Robot tools bolt to this flange, whose front must follow ISO 9409-1-100-6-M8: 125 h8 rim, 63 H7 bore, six M8 on a 100 circle and an 8 H7 pin hole on the same circle. Measured back from that face, it sits on a reducer's output disc, 100 in diameter, at 32, with eight M8 threads on a 44 circle and a slot for a 6 mm dowel 38 off centre, in line with one of these threads and opposite the 8 H7 hole; the reducer's fixed case begins at 36. A pressed pin, 10 by 8, marks zero at 73 radius, 27 back and, seen from the front, 90° anticlockwise from the 8 H7 hole, beneath a fixed lug at 78; the load is 60 kg, 150 ahead and 180 off axis, with 260 N m of peak torque, amid coolant, for 1,500 robots a year.

Eight M8 screws on a small 44 circle have to hold everything. The load tilts the joint by 589 × 0.256 = 151 N m, which adds 4 × 151 / (8 × 0.044) = 1.7 kN to the most loaded screw. At 16 kN of preload each and a friction of 0.12, they hold 8 × 16,000 × 0.12 × 0.022 = 338 N m against the peak of 260. The dowel only clocks the flange.

The screws sit inside the 63 bore on a web 16 thick, so the front stays free for the tool. A recess 3 deep centres the flange on the output disc and ends 1 short of the case. The rim grows to 146 at the back, which puts the zero pin at its radius and clears the lug by 5.

It is turned from 42CrMo4, so that its threads outlast many refits. These are 16 deep, twice their diameter. Blackening leaves the fits unchanged.

CAD program (CadQuery, mm):

```python
"""Tool flange."""

import cadquery as cq

TAP_DRILL = {3: 2.5, 4: 3.3, 5: 4.2, 6: 5, 8: 6.8, 10: 8.5, 12: 10.2, 16: 14}
LEAD_IN = 0.5  # chamfer of bores and spigots
HAND_LENGTH = 170

NOTCH_PIN_D = 10
NOTCH_PIN_LENGTH = 8

A6_CARRIER = 100
A6_CARRIER_FACE = 138
A6_NOTCH = (0, 73, -27)  # in the tool flange's rim
FLANGE_DEPTH = HAND_LENGTH - A6_CARRIER_FACE
ISO_PIN, ISO_BORE, ISO_RIM = [(50, 0)], 63, 125
CARRIER_PIN = [(-38, 0)]  # pressed into the flange on the bench; it clocks the flange in a slot of the A6 reducer's carrier

# (radius, z) of the turned profile
TOOL_FLANGE = [
    (10, -FLANGE_DEPTH),
    (A6_CARRIER / 2, -FLANGE_DEPTH),
    (A6_CARRIER / 2, -35 + LEAD_IN),
    (A6_CARRIER / 2 + LEAD_IN, -35),
    (72, -35),
    (73, -34),
    (73, -21),
    (71, -19),
    (67, -19),
    (67, -10),
    (66, -9),
    (ISO_RIM / 2, -9),
    (ISO_RIM / 2, -1),
    (ISO_RIM / 2 - 1, 0),
    (ISO_BORE / 2 + LEAD_IN, 0),
    (ISO_BORE / 2, -LEAD_IN),
    (ISO_BORE / 2, -16),
    (10, -16),
]

flange = cq.Workplane("XZ").polyline(TOOL_FLANGE).close().revolve(360, (0, 0), (0, 1))

# tool: tapped holes and pin
flange = (
    flange.copyWorkplane(cq.Workplane("XY"))
    .polarArray(50, 30, 360, 6)
    .hole(TAP_DRILL[8], 20)
    .polarArray(50, 30, 360, 6)
    .hole(8, 16)
    .pushPoints(ISO_PIN)
    .hole(8, 10)
)

# carrier
flange = (
    flange.copyWorkplane(cq.Workplane("XY", origin=(0, 0, -16)))
    .polarArray(22, 0, 360, 8)
    .hole(9)
)

# carrier pin
carrier_pin = (
    cq.Workplane("XY", origin=(0, 0, -FLANGE_DEPTH))
    .pushPoints(CARRIER_PIN)
    .circle(6 / 2)
    .extrude(8)
)

# notch, drilled inwards from the rim
notch = (
    cq.Workplane("XZ", origin=A6_NOTCH)
    .workplane(offset=-0.5)
    .circle(NOTCH_PIN_D / 2)
    .extrude(NOTCH_PIN_LENGTH + 0.5)
)

result = flange.cut(carrier_pin).cut(notch)
```
